This closes each end of a rail carriage and turns its 3.175 mm balls round, unloaded, at up to 1 m/s. Origin: rail's middle, block's underside, body's end face. Balls leave the body at ±7.25, heights 4.35 and 10.45, and re-enter 3.5 mm bores at ±13.69, heights 3.45 and 11.35. A separate guide forms the inside of the turns; its web is 2.2 deep, from 8.5 to 14 out, on an M2 screw at ±11.75, height 7.4.

The body is 34 x 23.7 and has 2 mm peg holes at ±7, height 18. Rail: head 15 wide, top 10.7 high, 45 degree flanks, waist 10.2, grooves along the balls. A retainer tab, 8 x 1 and 2 long, enters at height 12.3. Retainer tongues (9.6 out, top 1.6, with a 0.9 mm wide rib at ±7.7 up to 2.05) and 0.5 mm seal strips (12.9 out, top 0.8, ends bent up to 9.5) come from below. The end seal's plate has 1.5 mm holes at ±13, height 16.

Grease: M4 nipple at height 15.75, or from side or top. 400,000 a year.

The turns carry almost no load, but balls slide on them, so I mould the cap in acetal. It is 33.2 x 19.5 x 8 mm, inside the body's outline.

Four pockets in the inner face form the outsides of the turns, 3.5 mm wide and open along the mould's pull. Where the cap reaches into the rail's grooves it forms scoops that lift the balls out. The opening clears the rail by 0.28 mm at the body and 0.2 mm at the outer face, which gives it draft.

Grease runs from the M4 port through a 0.8 mm deep channel, which the body closes. Side and top ports end at thin walls, so they stay shut until someone pierces them.

Two 2.08 mm pegs press into the body and hold the cap before the screws go in. Two pips centre the seal plate, and recesses 0.5 mm deep take the strips' bent ends flush. The outer face is cored to thin the walls.

The part in CadQuery (millimetres):

```python
"""End cap. x runs across, y up and z out of the body; constants named Z or DZ are heights, so they lie along y."""

from math import cos, radians, sin, sqrt, tan
import cadquery as cq

RAIL_W, RAIL_TOP, RAIL_FOOT = 15, 10.7, -4.3
WAIST_W, WAIST_LOW = 10.2, 2.7
MID = 7.4  # middle of the rail's head, of the ball rows and of the end screws
FLANK = 8.6  # the head's 45 degree flanks meet this far from the middle
CAP_GAPS = (0.28, 0.2)
BALL_D = 3.175
ROW_X, ROW_DZ = 7.25, 3.05  # the rail's grooves must lie here, in the middle of its flanks; the standard leaves them open
WAY_D = 3.5
TURN_R, SLANT, TURN_DRAFT = 3.25, 8, 0.05
TURN_X, TURN_DZ = ROW_X + TURN_R * cos(radians(SLANT)), ROW_DZ + TURN_R * sin(radians(SLANT))
HEIGHT = 23.7
SCREW_X = 11.75
SCREW_CLEAR = 2.2
PEG_X = 7
PEG_Z = 18
PEG_D = 2
PEG_L = 1.5
FIT, SNUG = 0.1, 0.03  # play beside a moulding: where it is free, and where it is located
PRESS, LEAD_IN = 0.08, 0.25  # a moulded pin's oversize in its hole, and the chamfer that starts it
PLAY = 0.2  # round a stamping and at the ends of long pieces
GATE_ROOM, GATE_ROOM_W = 0.5, 2.4  # in a seat, for the stub of a moulding's gate
CAP_W, CAP_H, CAP_L, DRAFT = 33.2, 19.5, 8, 0.6
CAP_TOP_CHAMFER, CAP_LOW_CHAMFER = 1.2, 0.7
PORT_Z = HEIGHT - 7.95
PORT_D = 4
PORT_SINK = 4.6
SIDE_PORT_Z, SIDE_PORT_AT, SIDE_PORT_D, SIDE_PORT_DEPTH = HEIGHT - 7.7, 5, 3, 4.5
TOP_PORT_AT, TOP_PORT_D, TOP_PORT_DEPTH, DIMPLE_D, DIMPLE_DEPTH = 3.6, 5.2, 0.4, 1, 0.6
PANELS = {1: (7, 11), -1: (6.5, 7.5)}  # sunk panel on each side: middle and height
PANEL_AT, PANEL_W, PANEL_DEPTH = 4.4, 2.8, 0.2
OIL_X, OIL_W, OIL_DEPTH, WELL_D, WELL_DEPTH = 10.4, 1.4, 0.8, 2, 6.5
FEED_X = 9.55  # grease divides here, midway between two turns and clear of the screw
PIP_X, PIP_Z, PIP_D, PIP_L = 13, 16, 1.5, 0.5  # centre the end seal
BYPASS_W, BYPASS_TOP, BYPASS_DEPTH = 1.2, 18.3, 4.2
CORINGS = [(5.8, 15.9, 5, 4.8, 6), (14.6, MID, 1.6, 3, 5), (12.4, 11.8, 6, 3, 1.8), (12.4, 3.5, 6, 3, 1.8)]  # x, y, width, height, depth
BRIDGE_IN = 8.5
BRIDGE_OUT = 14
BRIDGE_T = 2.2
FRAME_TAB_W, FRAME_TAB_T, FRAME_TAB_Z, FRAME_TAB_L = 8, 1, 12.3, 2
FOOT_Z = 1.6
TONGUE_X = 9.6
RIB_X = 7.7
RIB_W = 0.9
RIB_H = 0.45
RIB_TAPER = 0.08
STRIP_OUT = 12.9
STRIP_Z = 0.3
STRIP_T = 0.5
STRIP_IN = 8.8
BEND_R = 0.3
FLANGE_TOP = 9.5
REBATE_Z = STRIP_Z + STRIP_T
SIDES = (1, -1)
ROWS = [(side * ROW_X, MID + level * ROW_DZ) for side in SIDES for level in SIDES]
TURNS = [cq.Location((TURN_X, MID + level * TURN_DZ, 0), (0, 0, 1), level * SLANT) for level in SIDES]  # on the right
SCREWS = [(side * SCREW_X, MID) for side in SIDES]
PEGS = [(side * PEG_X, PEG_Z) for side in SIDES]
PIPS = [(side * PIP_X, PIP_Z) for side in SIDES]
UP = (True, True, False)


def mirrored(half):
    """A whole outline from its right half, which rises."""
    return [*half, *[(-x, y) for x, y in reversed(half)]]


def rail_outline(gap):
    """The rail's section without its grooves, grown by gap."""
    side, top, slant = RAIL_W / 2 + gap, RAIL_TOP + gap, gap * sqrt(2)
    flank, waist = FLANK + slant, WAIST_W / 2 + slant
    return mirrored([(side, RAIL_FOOT), (side, WAIST_LOW + waist - side), (waist, WAIST_LOW), (waist, MID - flank + waist),
                     (side, MID - flank + side), (side, MID + flank - side), (flank + MID - top, top)])


def rail_room(first, last, length):
    """The rail along z, grown by one gap at its start and by another at its end."""
    room = (
        cq.Workplane()
        .polyline(rail_outline(first)).close()
        .workplane(offset=length)
        .polyline(rail_outline(last)).close()
        .loft(ruled=True)
    )
    for x, y in ROWS:
        room = room.cut(cq.Solid.makeCone(BALL_D / 2 - first, BALL_D / 2 - last, length, cq.Vector(x, y, 0)))
    return room


def end_outline():
    """The right half of the outline that cap and end seal share."""
    x, low, top = CAP_W / 2, CAP_LOW_CHAMFER, CAP_TOP_CHAMFER
    return [(x - low, 0), (x, low), (x, CAP_H - top), (x - top, CAP_H)]


def bridge_outline(clear):
    """The web of a return guide, about its screw; the slanted sides stay clear of the middle of each turn."""
    def edge(x):
        return ROW_DZ + (x - ROW_X) * tan(radians(SLANT)) - clear / cos(radians(SLANT))
    return [(x - SCREW_X, level * edge(x)) for x, level in ((BRIDGE_IN, -1), (BRIDGE_OUT, -1), (BRIDGE_OUT, 1), (BRIDGE_IN, 1))]


def tongue_top():
    """The top of a lower retainer's tongue, inward; its rib wedges into the cap."""
    outer, inner, top = RIB_X + RIB_W / 2, RIB_X - RIB_W / 2, FOOT_Z + RIB_H
    return [(TONGUE_X, FOOT_Z), (outer, FOOT_Z), (outer - RIB_TAPER, top), (inner + RIB_TAPER, top), (inner, FOOT_Z)]


def pressed_pin(hole_d, length):
    """It hangs from z = 0."""
    return cq.Workplane().circle((hole_d + PRESS) / 2).extrude(-length).faces("<Z").edges().chamfer(LEAD_IN)


def cap_pockets():
    """All that is sunk into the cap's inner face."""
    pockets = cq.Workplane()
    # Outside of the turns
    for turn in TURNS:
        pockets = pockets.union(
            cq.Workplane(cq.Plane(turn))
            .moveTo(0, -WAY_D / 2 - TURN_DRAFT)
            .lineTo(TURN_R, -WAY_D / 2)
            .threePointArc((TURN_R + WAY_D / 2, 0), (TURN_R, WAY_D / 2))
            .lineTo(0, WAY_D / 2 + TURN_DRAFT)
            .close()
            .revolve(180, (0, 0, 0), (0, -1, 0))
        )
    # Seat of the return guide, as deep as its web, so that the screw clamps both
    pockets = pockets.union(
        cq.Workplane(origin=(SCREW_X, MID, 0)).polyline(bridge_outline(WAY_D / 2 - 0.2)).close().extrude(BRIDGE_T)
    )
    # In its outer wall, a relief for the guide's gate
    pockets = pockets.union(
        cq.Workplane(origin=(BRIDGE_OUT, MID, 0)).box(2 * GATE_ROOM, GATE_ROOM_W, BRIDGE_T, centered=UP)
    )
    # In its floor, two equal ways for the grease into the turns
    pockets = pockets.union(
        cq.Workplane(origin=(FEED_X, MID, BRIDGE_T)).box(OIL_W, 2 * ROW_DZ, OIL_DEPTH, centered=UP)
    )
    # Grease channel, and its well behind the side port
    pockets = pockets.union(
        cq.Workplane(origin=(OIL_X / 2, PORT_Z, 0)).box(OIL_X, OIL_W, OIL_DEPTH, centered=UP)
    )
    pockets = pockets.union(
        cq.Workplane(origin=(OIL_X, (PORT_Z + MID + TURN_DZ) / 2, 0))
        .box(OIL_W, PORT_Z - MID - TURN_DZ, OIL_DEPTH, centered=UP)
    )
    pockets = pockets.union(
        cq.Solid.makeCone(WELL_D / 2 + 0.1, WELL_D / 2, WELL_DEPTH, cq.Vector(OIL_X, PORT_Z, 0))
    )
    # The top port's way past the plug
    pockets = pockets.union(
        cq.Workplane(origin=(0, (PORT_Z + BYPASS_TOP) / 2, 0))
        .box(BYPASS_W, BYPASS_TOP - PORT_Z, BYPASS_DEPTH, centered=UP)
    )
    # Notch for the upper retainer's tab and its gate
    pockets = pockets.union(
        cq.Workplane(origin=(0, FRAME_TAB_Z, 0))
        .box(FRAME_TAB_W + 2 * SNUG, FRAME_TAB_T + 2 * SNUG, FRAME_TAB_L + PLAY + GATE_ROOM, centered=UP)
    )
    return pockets.mirror("YZ", union=True)


# Open from below: the seats of the bottom seals and of the retainers' tongues
seats = [(STRIP_OUT + SNUG, 0), (STRIP_OUT + SNUG, REBATE_Z), (TONGUE_X, REBATE_Z), *tongue_top()]
cap = cq.Workplane().polyline(mirrored([*reversed(seats), *end_outline()])).close().extrude(CAP_L, taper=DRAFT)
# The rail's opening; what reaches into its grooves becomes the scoops
cap = cap.cut(rail_room(*CAP_GAPS, CAP_L))
cap = cap.cut(cap_pockets())

# Pegs for the body, pips for the end seal, recesses for the flanges of the bottom seals
for x, y in PEGS:
    cap = cap.union(pressed_pin(PEG_D, PEG_L).translate((x, y, 0)))
for x, y in PIPS:
    cap = cap.union(cq.Solid.makeCone(PIP_D / 2 - SNUG, PIP_D / 2 - FIT, PIP_L, cq.Vector(x, y, CAP_L)))
floor, bend = CAP_L - STRIP_T, REBATE_Z + 2 * BEND_R
for side in SIDES:
    cap = cap.cut(
        cq.Workplane("YZ", origin=(side * (STRIP_IN + STRIP_OUT) / 2, 0, 0))
        .polyline([(0, floor - bend), (bend, floor), (FLANGE_TOP + PLAY, floor), (FLANGE_TOP + PLAY, CAP_L), (0, CAP_L)])
        .close()
        .extrude((STRIP_OUT - STRIP_IN) / 2 + SNUG, both=True)
    )

cap = cap.cut(cq.Workplane().pushPoints(SCREWS).circle(SCREW_CLEAR / 2).extrude(CAP_L))
cap = cap.copyWorkplane(cq.Workplane(origin=(0, PORT_Z, CAP_L))).cskHole(PORT_D, PORT_SINK, 90)

# Cored out behind the seal
for x, y, width, height, depth in CORINGS:
    coring = cq.Sketch().push([(x, y), (-x, y)]).rect(width, height).reset().vertices().fillet(0.6)
    cap = cap.cut(cq.Workplane(origin=(0, 0, CAP_L)).placeSketch(coring).extrude(-depth, taper=1))

# Blind side ports and sunk panels
for side, (middle, height) in PANELS.items():
    cap = cap.cut(
        cq.Solid.makeCone(SIDE_PORT_D / 2, SIDE_PORT_D / 2 - 0.1, SIDE_PORT_DEPTH,
                          cq.Vector(side * CAP_W / 2, SIDE_PORT_Z, SIDE_PORT_AT), cq.Vector(-side, 0, 0))
    )
    cap = cap.cut(
        cq.Workplane(origin=(side * CAP_W / 2, middle, PANEL_AT)).box(2 * PANEL_DEPTH, height, PANEL_W)
    )

# Blind top port: the seat of an O-ring, with a dimple where it is pierced
cap = (
    cap.copyWorkplane(cq.Workplane("ZX", origin=(0, CAP_H, TOP_PORT_AT)))
    .cboreHole(DIMPLE_D, TOP_PORT_D, TOP_PORT_DEPTH, DIMPLE_DEPTH)
)

result = cap
```
